A robot wrist tilts on a reducer whose outer end must be closed, to keep grease in and coolant out (IP67). Design the closing part; 800 are needed a year. Heights are measured outward from the back of the reducer's flange.

- The flange is 226 mm across. Inside it a 186 mm boss stands 6 mm high, with an O-ring round it at 3 mm: a 2 mm cord in a groove 1.55 mm deep.
- Twelve M8 cap screws hold the flange on a 206 mm circle, at 15° and every 30° on. Their heads are 13 mm wide and 8 mm high, and must bear on the flange itself.
- Four M5 threads, 12 mm deep, lie on the same circle at 30°, 120°, 210° and 300°.
- Inside, screw heads reach 12 mm high out to a radius of 67 mm, and turn ±128° against this part.
- An M10 × 1 grease plug sits on the axis.
- No working load.

Nothing pushes on this part, so it can be light: aluminium 6061-T6, turned, then drilled from both sides.

A 186 mm bore, 7 mm deep, slides over the boss and squeezes the O-ring. The ring stands 0.45 mm out of the boss: a sharp-edged chamfer of 0.5 mm at 45° would reach only 0.05 mm past it, and could cut it on the way. So the mouth is a 20° taper, 2 mm long and 187.5 mm wide before its edges are rounded, which clears the ring by 0.3 mm all round. It ends 1 mm short of the ring's middle, so the ring seals on the straight bore. At the face, the rounded mouth leaves 1.9 mm of wall to the screws' pockets. The M8 screws must clamp steel, not aluminium, so each head gets its own 14 mm pocket, 9 mm deep, in the underside. The pockets leave 3 mm of wall to the bore and 3 mm to the 226 mm rim. The rim is 14 mm thick, which keeps 5 mm over the pockets. The four M5 heads are sunk 6 mm into it, midway between pockets.

The inside is hollowed to 13 mm, 1 mm clear of the turning screw heads. The roof above is 7 mm thick, and a low boss in the middle makes it 9 mm for the plug's thread.

The model, in OpenSCAD:

```openscad
// Hub cover.

$fn = 96;
eps = 0.01;

CLEAR_5 = 5.5;
SPOTFACE_5 = 10;
SPOTFACE_8 = 14;

// cycloidal reducer size 226, 1470 N m
PILOT = 186;  // of the case, on the input side
CASE_CIRCLE = 206;
RING_R = 113;

HUB_COVER_RIM = 14;
HUB_COVER_TOP = 22;
HUB_COVER_LEAD = 2;  // length of the O-ring's lead-in, which ends short of the ring's seat
HUB_COVER_FLARE = HUB_COVER_LEAD * tan(20);  // what it adds to the bore's radius at the mouth
MOUTH_ROUND = 0.5;
LEAD_ROUND = 1;

function arc(centre, r, from, to, steps = 12) =
    [for (k = [0:steps]) let (a = from + (to - from) * k / steps) centre + r * [cos(a), sin(a)]];

HUB_COVER = concat(
    arc([PILOT / 2 + HUB_COVER_FLARE + MOUTH_ROUND * tan(35), MOUTH_ROUND], MOUTH_ROUND, 200, 270),
    [
        [RING_R - 0.5, 0],
        [RING_R, 0.5],
        [RING_R, HUB_COVER_RIM - 2],
        [RING_R - 2, HUB_COVER_RIM],
        [94, HUB_COVER_RIM],
        [82, HUB_COVER_TOP - 2],
        [21, HUB_COVER_TOP - 2],
        [19, HUB_COVER_TOP],
        [0, HUB_COVER_TOP],
        [0, 13],
        [72, 13],
        [78, 7],
        [PILOT / 2, 7]
    ],
    arc([PILOT / 2 + LEAD_ROUND, HUB_COVER_LEAD + LEAD_ROUND * tan(10)], LEAD_ROUND, 180, 200)
);

module ring(circle, count, start) {
    for (k = [0:count - 1])
        rotate([0, 0, start + 360 * k / count])
            translate([circle / 2, 0, 0])
                children();
}

module hub_cover_screw() {
    translate([0, 0, -eps])
        cylinder(d = CLEAR_5, h = HUB_COVER_RIM + 2 * eps);
    translate([0, 0, HUB_COVER_RIM - 6])
        cylinder(d = SPOTFACE_5, h = 6 + eps);
}

// M10 x 1, for a DIN 71412 nipple or a DIN 906 plug.
module grease_port() {
    translate([0, 0, HUB_COVER_TOP - 9 - eps])
        cylinder(d = 10, h = 9 + 2 * eps);
}

// the reducer's screws bear on its steel case, under the cover
module head_pocket() {
    translate([0, 0, -eps])
        cylinder(d = SPOTFACE_8, h = 9 + eps);
}

difference() {
    rotate_extrude($fn = 360)
        polygon(HUB_COVER);
    ring(CASE_CIRCLE, 4, 30)
        hub_cover_screw();
    grease_port();
    ring(CASE_CIRCLE, 12, 15)
        head_pocket();
}
```
